Under each breaker bay of a switchgear lineup, one member at either side joins the front and rear rails of the base. One design should serve both sides.

- The rails' flat inner faces are 1520 mm apart.
- The front rail has 9 mm holes for M8, 27 and 52 mm in from the bay's side face, at 43, 68 and 93 mm above the room floor. The rear rail is plain there.
- Two ties run across the base and meet this member's inner face 270 and 640 mm behind the front rail.
- The next base stands against the side face, so nothing may stand out there. Forks pass from 76 mm inward.
- The bay's floor plate rests on top, 127 mm above the room floor. Only the rails may touch the room floor.
- Load: 7000 kg over four bases with two sides each, 7000 x 9.81 / 8 = 8.6 kN.
- Indoor air, 0 to 40 °C. Make 240 a year.

With 8.6 kN over a span of 1520 mm, an upright plate is the simplest beam. The web is 117 mm high and 4 mm thick, with a section modulus of 4 x 117² / 6 = 9126 mm³. An even load gives 8600 x 1520 / 8 / 9126 = 179 MPa, under the 235 MPa at which S235 yields.

It starts 10 mm above the room floor, so that the base stands on its rails alone. The outer face is plain and flush with the bay's side.

Both ends are folded inward into tabs 68 mm wide. That holds two rows of three M8 threads and stays 8 mm clear of the forks. The front rail is screwed on; the rear rail and the ties are welded. Both tabs are tapped all the same: turned end for end, the part then fits the other side.

It is laser cut and folded, and powder coated once the base is welded.

The model, in CadQuery:

```python
"""Base end member."""

import cadquery as cq

BEND_R = 3  # inside; one thickness in thicker sheet
BASE_T = 4
FRAME_D = 1600
BASE_H, BASE_FLANGE, BASE_LIFT = 127, 40, 10
BASE_INSIDE = FRAME_D - 2 * BASE_FLANGE
BASE_BOLT_ZS = (43, 68, 93)
END_TAB_W, END_TAB_BOLTS = 68, (27, 52)

length = BASE_INSIDE
tab = END_TAB_W
bolt_xs = END_TAB_BOLTS

r = max(BASE_T, BEND_R)
height = BASE_H - BASE_LIFT

inside = (
    cq.Workplane("XY", origin=(BASE_T, 0, BASE_LIFT))
    .box(tab - BASE_T, length - 2 * BASE_T, height, centered=(False, True, False))
    .edges("|Z and <X")
    .fillet(r)
)

member = (
    cq.Workplane("XY", origin=(0, 0, BASE_LIFT))
    .box(tab, length, height, centered=(False, True, False))
    .edges("|Z and <X")
    .fillet(r + BASE_T)
    .cut(inside)
)

bolt_holes = (
    cq.Workplane("XZ", origin=(0, length / 2, 0))
    .pushPoints([(x, z) for x in bolt_xs for z in BASE_BOLT_ZS])
    .circle(8 / 2)
    .extrude(length)
)

result = member.cut(bolt_holes)
```
